Each steered wheel of a delivery robot hangs in a fork below a bearing ring. We need the piece that joins fork, ring and steering actuator; 80 a year. Heights are from the ring's underside.
- Bearing inner ring: bore 35, 15 high, outside 65.6, with M4 threads every 45° on a 45 circle. The fixed outer ring begins at 66.
- Fork: its upper face lies 3 below the ring. It is 5 thick, only 46 wide, and has a centring hole of 24.3. Its screws come from below.
- Actuator shaft: 14 in diameter, coming from above down to the fork's face, with a key 5 wide standing 2 proud, from −1 up past the ring.
- Torque 15 N m, 30 N m peak, both ways; wheel load 0.9 kN upward.
- Free room above the ring: up to height 28, diameter 50.

Everything here is concentric, so it is a turned part, in C45. One chucking can cut the bore and the spigot that must run true to each other.

A 34.98 mm spigot centres the bearing ring and ends 1 above it. A flange 56 across and 3 thick fills the gap to the fork, and stays well inside the fixed outer ring. Below it, a 24 mm pilot 4 long centres the fork.

The wheel's load passes straight through the flange. Six 4.5 mm holes let the fork's screws reach the ring. The ring has eight threads, but two would fall on the edge of the 46 mm fork.

The keyway is broached right through. At 30 N m the key sees 30/0.007 = 4.3 kN on about 16.5 × 2 mm, or 130 MPa, which C45 carries.

The model, in build123d:

```python
"""Steering hub. The fork's upper face is z = 0, so the ring's underside is z = 3."""

import math
from build123d import *

PX = (1, 0, 0)
PY = (0, 1, 0)
PZ = (0, 0, 1)
CLEAR = {3: 3.4, 4: 4.5, 5: 5.5, 6: 6.6, 8: 9, 10: 11}
LEAD_IN = 0.5
FORK_TOP = 203
RING_ID = 35
RING_H = 15
RING_PCI = 45
RING_Z = 206
STEER_SHAFT = 14
HUB_D, HUB_PILOT_D, HUB_PILOT_H, HUB_SPIGOT_D, HUB_KEY, HUB_KEY_TO = 56, 24, 4, RING_ID - 0.02, 5, 9.3
HUB_FLANGE, HUB_TOP = RING_Z - FORK_TOP, RING_Z - FORK_TOP + RING_H + 1
FORK_SCREW_ANGLES = (0, 45, 135, 180, 225, 315)


def facing(at, way, x=None):
    """A place whose z axis points the given way."""
    return Plane(at, x_dir=x or (PY if way[0] else PX), z_dir=way).location


def polar(diameter, angles):
    return [(diameter / 2 * math.cos(math.radians(a)), diameter / 2 * math.sin(math.radians(a))) for a in angles]


def slab(x0, x1, y0, y1, z0, z1, mode=Mode.ADD):
    with Locations(((x0 + x1) / 2, (y0 + y1) / 2, (z0 + z1) / 2)):
        Box(abs(x1 - x0), abs(y1 - y0), abs(z1 - z0), mode=mode)


def pegs(d, points, way, length, mode=Mode.ADD):
    with Locations(*[facing(p, way) for p in points]):
        Cylinder(d / 2, length, align=(Align.CENTER, Align.CENTER, Align.MIN), mode=mode)


def holes(d, points, way, depth):
    pegs(d, points, way, depth, Mode.SUBTRACT)


def rounded(points, radius=0):
    """A polygon with rounded corners."""
    with BuildSketch() as outline:
        area = sum(a[0] * b[1] - b[0] * a[1] for a, b in zip(points, [*points[1:], points[0]]))
        Polygon(*(points if area > 0 else points[::-1]), align=None)
        if radius:
            fillet(outline.vertices(), radius)
    return outline.sketch


def turned(outline, axis=Axis.Z):
    """Revolves an outline of (radius, position along the axis) points."""
    flat = rounded(outline if axis == Axis.Z else [(z, r) for r, z in outline])
    revolve(Plane.XZ * flat, axis)


FORK_SCREWS = polar(RING_PCI, FORK_SCREW_ANGLES)

r, pilot, spigot, c = STEER_SHAFT / 2, HUB_PILOT_D / 2, HUB_SPIGOT_D / 2, LEAD_IN
with BuildPart() as hub:
    turned([(r, -HUB_PILOT_H), (pilot - c, -HUB_PILOT_H), (pilot, c - HUB_PILOT_H), (pilot, 0), (HUB_D / 2, 0), (HUB_D / 2, HUB_FLANGE), (spigot, HUB_FLANGE),
            (spigot, HUB_TOP - c), (spigot - c, HUB_TOP), (r + c, HUB_TOP), (r, HUB_TOP - c)])
    slab(0, HUB_KEY_TO, -HUB_KEY / 2, HUB_KEY / 2, -HUB_PILOT_H, HUB_TOP, Mode.SUBTRACT)  # keyway DIN 6885, 5 wide
    holes(CLEAR[4], [(x, y, 0) for x, y in FORK_SCREWS], PZ, HUB_FLANGE)

result = hub.part
```
